Polyol in a closed tank is kept moving by a flat paddle at 54 rpm. This shaft hangs the paddle from a gearmotor on the lid and carries up to 20 N m. From the lid's top face: a 20 mm lip seal sits 2.5 to 8.5 mm below. Two 6003 bearings (17 × 35 × 10 mm) sit at 10.5 to 20.5 and 57 to 67 mm above. The gearhead begins at 75 mm and has a 17 mm hollow bore with a 5 mm keyway, 74 mm deep. The paddle is 3 mm sheet, and its two M6 screws lie 257 and 407 mm below the lid. The tank's floor is 506 mm below, and nothing may stand on it. Air at 2.5 bar pushes the shaft upwards. 150 a year.

With no bearing allowed on the tank's floor, the shaft hangs from the two bearings above the lid. I turn it from 20 mm bright stainless bar, 577 mm long, so most of its length needs no turning.

Above the seal it steps down to 17 mm for bearings and gearhead. The step takes the upward push, 0.25 × 311 mm², about 80 N, into the lower bearing. A clip in a groove above the upper bearing keeps the shaft from dropping. That groove, 12 mm across, is the weakest section under torque: 20 N m gives 59 MPa.

The seal's track is ground to 19.9 mm, and a cone above it opens the lip as the shaft comes up from below.

A flat 200 mm long, 7 mm from the axis, seats the paddle. Its M6 threads run through the remaining 17 mm. The 40 mm keyway is 3 mm deep, as usual for a 5 mm key.

The model, in build123d:

```python
"""Stirrer shaft. z = 0 is its lower end, 432 mm below the lid's top face; z points up."""

from functools import cache
from build123d import *

UP = (0, 0, 1)
RIGHT = (1, 0, 0)
PITCH = {3: 0.5, 4: 0.7, 5: 0.8, 6: 1, 8: 1.25, 10: 1.5, 12: 1.75, 16: 2}


def grid(xs, ys, zs):
    return [(x, y, z) for x in xs for y in ys for z in zs]


def both(v, middle=0):
    return (middle - v, middle + v)


SHELL_Z = (355, 812)
LID_T = 10
LID_Z = SHELL_Z[1] + 2 * LID_T
PLATE_T = 8
COLUMN_H = 59
PEDESTAL_SPIGOT = 2.5
GEARBOX_Z = LID_Z + 2 * PLATE_T + COLUMN_H
PADDLE_Z = 400
PADDLE_H = 200
PADDLE_HOLES = (25, 175)


def aim(point, way=UP):
    """A place at point with its z along way."""
    return Location(Plane(origin=point, z_dir=way))


def block(xs, ys, zs, mode=Mode.ADD):
    with Locations((min(xs), min(ys), min(zs))):
        Box(abs(xs[1] - xs[0]), abs(ys[1] - ys[0]), abs(zs[1] - zs[0]), align=Align.MIN, mode=mode)


def boss(d, length, points=((0, 0, 0),), way=UP, mode=Mode.ADD):
    with Locations(*[aim(p, way) for p in points]):
        Cylinder(d / 2, length, align=(Align.CENTER, Align.CENTER, Align.MIN), mode=mode)


def drilled(d, depth, points=((0, 0, 0),), face=UP):
    """Holes into the face that looks that way."""
    boss(d, depth, points, -Vector(face), Mode.SUBTRACT)


def tapped(m, depth, points, face=UP, blind=True):
    """Threads at their major diameter; m is a metric size or (diameter, pitch). A blind one is drilled three pitches deeper."""
    d, pitch = m if isinstance(m, tuple) else (m, PITCH[m])
    drilled(d, depth, points, face)
    if blind:
        drilled(round((d - pitch) * 10 + 0.01) / 10, depth + 3 * pitch, points, face)


def turned(outline, mode=Mode.ADD):
    """An outline of (diameter, z) revolved about z."""
    revolve(Face(Wire.make_polygon([(d / 2, 0, z) for d, z in outline])), Axis.Z, mode=mode)


def obround(d, centres):
    r, c = d / 2, centres / 2
    return Face(Wire([edge for s in (-1, 1) for edge in (Edge.make_three_point_arc((s * c, -r), (s * (c + r), 0), (s * c, r)), Edge.make_line((-c, s * r), (c, s * r)))]))


STIRRER_SHOULDER, STIRRER_TOP = LID_Z + PLATE_T + PEDESTAL_SPIGOT - PADDLE_Z, GEARBOX_Z + 70 - PADDLE_Z
CLIP_Z = STIRRER_SHOULDER - PEDESTAL_SPIGOT + COLUMN_H
STIRRER_TRACK = (19.9, STIRRER_SHOULDER - 28, STIRRER_SHOULDER - 3)  # ground for the seal, with a 14 degree lead-in above it
KEY_Z, KEY_L, KEY_FLOOR, CLIP_W, STIRRER_FLAT = STIRRER_TOP - 30, 40, 5.5, 1.35, 7


@cache
def make_stirrer_shaft():
    track, low, high = STIRRER_TRACK
    with BuildPart() as shaft:
        turned([(0, 0), (18, 0), (20, 1), (20, low), (track, low), (track, high), (18.4, STIRRER_SHOULDER), (17, STIRRER_SHOULDER),
                (17, CLIP_Z), (12, CLIP_Z), (12, CLIP_Z + CLIP_W), (17, CLIP_Z + CLIP_W), (17, STIRRER_TOP - 0.5), (16, STIRRER_TOP), (0, STIRRER_TOP)])
        block((STIRRER_FLAT, 11), both(11), (0, PADDLE_H), Mode.SUBTRACT)
        extrude(Pos(KEY_FLOOR, 0, KEY_Z) * Rot(0, 90, 0) * obround(5, KEY_L - 5), 4, dir=RIGHT, mode=Mode.SUBTRACT)
        tapped(6, 17, grid([STIRRER_FLAT], [0], PADDLE_HOLES), RIGHT, blind=False)
    return shaft.part


result = make_stirrer_shaft()
```
